- Joins a buoy's deck to the bolting ring on which its tower stands, and keeps splashes out. 20 a year.
- Datum: the tower's axis and the deck's upper face.
- Below: flat steel deck, 2.28 mm thick.
- Above: steel ring, 574 mm bore, 660 mm outside, its underside 71.7 mm above the deck.
- Cable glands and vents stand on the deck inside, out to radius 260 mm.
- Tips of M8 bolts come through the ring outside, from radius 308 mm.
- Load: 37 kg of tower, and 100 N sideways at 910 mm above the deck.
- Fresh water, rain and sun, for years.

The part has to fill a 71.7 mm gap somewhere between radius 260 and 308 mm. I roll a strip of S235 to 576.2 mm inside and 580 mm outside. That clears the bolt tips by 18 mm, and the upper ring overhangs it on both sides, which leaves a ledge for a fillet weld outside.

Load doesn't set the thickness. The sideways push gives 91 N m, and 91,000/(π × 289² × 1.9) is about 0.2 MPa. I take 1.9 mm because it is close to the deck's 2.28 mm, so both edges of the lower weld heat alike. The strip is cut by laser to 71.7 mm, rolled, and closed by one butt weld with a 0.1 mm root gap. It has no holes, because all cables pass inside it. It is painted with the hull after welding.

CAD program (OpenSCAD, mm):

```openscad
// Neck. z = 0 lies at half its height, 35.9 mm above the deck's upper face.

$fn = 360;

T_SHELL = 1.9;
T_RING = 6.35;
T_LUG = 7.94;
FOOT_SPACER = [8.4, 14, 4];
DECK_Z = 542;
SEAM_GAP = 0.1;  // root gap of a butt weld
TOWER_D = 580;
TOWER_R = TOWER_D / 2;
TOWER_Z = 632;
NECK_FLANGE_TOP = TOWER_Z - T_RING - FOOT_SPACER[2];
NECK_H = NECK_FLANGE_TOP - T_LUG - DECK_Z;
SHELL_IN_R = TOWER_R - T_SHELL;

// A plate rolled about Z, centred on +X and on z = 0.
module rolled(inner_r, t, angle, height) {
    rotate([0, 0, -angle / 2])
        rotate_extrude(angle = angle)
            translate([inner_r, -height / 2])
                square([t, height]);
}

// The angle that a rolled shell spans between its seams.
function shell_angle(inner_r) = 360 - SEAM_GAP / inner_r * 180 / PI;

module neck() {
    rolled(SHELL_IN_R, T_SHELL, shell_angle(SHELL_IN_R), NECK_H);
}

neck();
```
